- Side plate of a gripper jaw: it carries the pad and makes the opposite jaw follow 1:1 in the other direction.
- Datum: pivot axis at the plate's inner face, z outward, x along the finger, +y toward the other jaw.
- Other jaw: pivot at y = 22.36. Its drive features will be matched to this part.
- Horn under the plate: four bosses, 3.5 mm wide and 1.5 mm high, on a 12 mm circle, with M2 pilots. They stand at 28.5° or 73.5° from x, then every 90°. On the axis a 6.6 mm screw head stands up to 0.9 mm high.
- Pad: centre at x = 30.5, y = −9, edge at z = −3. Its lug is 7 mm along x and 6 mm thick, with flanks tapered 3° and a pilot for a 2.6 × 10 screw.
- Load when blocked: 60 N between the jaws, midway between their pivots, or 22 N at the pad.
- Swing: 60°. Quantity: 4,000 a year.

Gear teeth moulded into the plate link the jaws without extra parts. Module 0.8 with 28 teeth gives a 22.4 mm centre distance. The pivots are 0.04 mm closer, which the 0.25 mm backlash absorbs. The teeth are offset a quarter pitch, and the matching plate has the opposite offset, so the jaws mesh symmetrically.

With 60 N on one tooth, 2.5 mm wide and with a form factor of 0.35, the root sees about 85 MPa. That calls for PA6-GF30. At its root the finger is 6 mm wide and 2.5 mm thick; 22 N at 16.5 mm gives 24 MPa.

Eight recessed holes at 45° suit both positions of the horn. The recesses are 1.5 mm deep, and 1 mm of plate stays under the screw heads. The bosses have 0.075 mm of play all round and the screws only 0.05 mm, so the screws take the torque first: 28 N each, or 14 MPa on that 1 mm of plate, which PA6-GF30 bears. The bosses back them up.

At the tip a foot steps 3 mm inward to the pad's edge. Two tapered keys straddle the lug there, and one screw pulls them tight.

The part in build123d (millimetres):

```python
"""Jaw plate B. The inner face, z = 0 in the brief, is z = 16 here; jaw_plate() has y the other way, and the mirror at the end turns it."""

import math
from build123d import *

DRAFT = 0.6
M2_PILOT = 1.6
M2_CLEAR = 2.1
EDGE_CLEAR = 2.7
BACKLASH = 0.05
PLATE_T = 6
PLATE_EDGE = 13
LUG_W = 7
HORN_CIRCLE = 12
PRONG, PRONG_TIP, PRONG_TAPER = (LUG_W / 2, 6), 10.5, 3  # the two keys and the pad's lug share one taper; the edge screw draws them 0.02 tight on each side
HORN_FACE = 16
HORN_BOSS_D = 3.5
HORN_BOSS_H = 1.5
JAW_MODULE, JAW_TEETH, JAW_BACKLASH, JAW_R, JAW_T = 0.8, 28, 0.25, 12, 2.5
JAW_PAD, JAW_TIP, JAW_FOOT, JAW_CLOCK = 30.5, 37.5, 16.8, 16.5
CUT = Mode.SUBTRACT


def layer(sketch, z0, z1, draft=0, mode=Mode.ADD):
    """Extrudes a sketch from z0 to z1, narrowing toward z1 by the draft."""
    faces = [Pos(0, 0, z0) * f for f in sketch.faces()]
    extrude([f if f.normal_at().Z * (z1 - z0) > 0 else -f for f in faces], amount=abs(z1 - z0), taper=draft, mode=mode)


def rounds(points, d, z0, z1, draft=0, mode=Mode.ADD):
    """Round bosses or holes from z0 to z1."""
    with Locations(*[Pos(*tuple(p)[:2], (z0 + z1) / 2) * Rot(180 * (z1 < z0), 0, 0) for p in points]):
        if draft:
            Cone(d / 2, d / 2 - abs(z1 - z0) * math.tan(math.radians(draft)), abs(z1 - z0), mode=mode)
        else:
            Cylinder(d / 2, abs(z1 - z0), mode=mode)


def holes(points, d, z0, z1):
    rounds(points, d, z0, z1, mode=CUT)


def outline(points, radius=0):
    with BuildSketch() as s:
        turning = sum(a[0] * b[1] - a[1] * b[0] for a, b in zip(points, points[1:] + points[:1]))
        Polygon(*(points if turning > 0 else points[::-1]), align=None)
        if radius:
            fillet(s.vertices(), radius)
    return s.sketch


def rect(xs, ys, radius=0):
    return outline([(xs[0], ys[0]), (xs[1], ys[0]), (xs[1], ys[1]), (xs[0], ys[1])], radius)


def circle_of(d, count, start=0):
    return [polar(d / 2, start + 360 * k / count) for k in range(count)]


def polar(r, degrees):
    return r * math.cos(math.radians(degrees)), r * math.sin(math.radians(degrees))


def teeth(module, count, shift=0, backlash=BACKLASH, addendum=1, start=0, angle=20, root_round=0):
    """Involute spur teeth; the first is centred on the angle start. Shift, addendum and the depth of a fully rounded root are in modules."""
    pressure, pitch = math.radians(angle), module * count / 2
    base, root, tip = pitch * math.cos(pressure), pitch + module * (shift - 1.25), pitch + module * (shift + addendum)
    thick = module * (math.pi / 2 + 2 * shift * math.tan(pressure)) - backlash / 2

    def half(r):
        a = math.acos(min(base / r, 1))
        return math.degrees(thick / (2 * pitch) + math.tan(pressure) - pressure - math.tan(a) + a)

    foot = max(base, root + root_round * module)
    flank = [foot, (foot + tip) / 2, tip]
    edges = []
    for k in range(count):
        at, gap = start + 360 * k / count, start + 360 * (k + 0.5) / count
        edges += [Edge.make_three_point_arc(*[polar(r, at + side * half(r)) for r in flank]) for side in (-1, 1)]
        edges.append(Edge.make_line(polar(tip, at - half(tip)), polar(tip, at + half(tip))))
        feet = at + half(foot), 2 * gap - at - half(foot)
        if root_round:
            edges.append(Edge.make_three_point_arc(polar(foot, feet[0]), polar(root, gap), polar(foot, feet[1])))
        else:
            edges += [Edge.make_line(polar(root, a), polar(foot, a)) for a in feet if foot > root]
            edges.append(Edge.make_line(*[polar(root, a) for a in feet]))
    face = Face(Wire(edges))
    return Sketch([face if face.normal_at().Z > 0 else -face])


def plate_keys(place, root=PLATE_EDGE):
    """Two keys that straddle the pad's lug, and the hole for its edge screw; the pad's thickness lies along x of place."""
    for s in (1, -1):
        layer(place * rect((-PLATE_T / 2 + 0.3, PLATE_T / 2 - 0.3), (s * PRONG[0], s * PRONG[1]), 0.5), root, PRONG_TIP, PRONG_TAPER)
    holes([place.position], EDGE_CLEAR, PRONG_TIP, 20)


def jaw_plate(phase):
    """x runs along the finger and y away from the other jaw; phase sets the teeth a quarter pitch either way."""
    inner, top, pad_y = JAW_R - PLATE_T, HORN_FACE + JAW_T, JAW_R - PLATE_T / 2
    with BuildSketch() as back:
        Circle(JAW_R)
        add(outline([(0, 0), (-20, 5), (-20, 20), (20, 20), (20, 1)]), mode=Mode.INTERSECT)
    with BuildSketch() as finger:
        add(outline([(0, 0), (10, 0), (14, inner), (JAW_TIP, inner), (JAW_TIP, JAW_R), (0, JAW_R)]))
        fillet(finger.vertices().sort_by_distance((14, inner))[0], 7)
        fillet(finger.vertices().group_by(Axis.X)[-1], 0.8)
    with BuildPart() as p:
        layer(teeth(JAW_MODULE, JAW_TEETH, backlash=JAW_BACKLASH, addendum=0.9, start=270 + phase * 90 / JAW_TEETH), HORN_FACE, top)
        layer(back.sketch, HORN_FACE, top)
        layer(finger.sketch, HORN_FACE, top)
        layer(rect((2 * JAW_PAD - JAW_TIP, JAW_TIP), (inner, JAW_R), 0.8), PLATE_EDGE, HORN_FACE)
        rounds([(JAW_PAD, pad_y)], PLATE_T + 1, PLATE_EDGE, JAW_FOOT, DRAFT)
        extrude(Plane.XZ * outline([(JAW_PAD - 14, top), (JAW_PAD - 4, JAW_FOOT), (2 * JAW_TIP, JAW_FOOT), (2 * JAW_TIP, top)]), amount=2 * JAW_R, both=True, mode=CUT)
        plate_keys(Pos(JAW_PAD, pad_y) * Rot(0, 0, 90))
        holes([(0, 0)], 7, HORN_FACE, top)
        holes([(JAW_R, 7.5)], M2_PILOT, HORN_FACE, top)
        holes(circle_of(HORN_CIRCLE, 8, JAW_CLOCK), M2_CLEAR, HORN_FACE, top)
        holes(circle_of(HORN_CIRCLE, 8, JAW_CLOCK), HORN_BOSS_D + 0.15, HORN_FACE, HORN_FACE + HORN_BOSS_H)
    return p.part


other = jaw_plate(-1)
with BuildPart() as p:
    add(mirror(other, Plane.XZ, mode=Mode.PRIVATE))

result = p.part
```
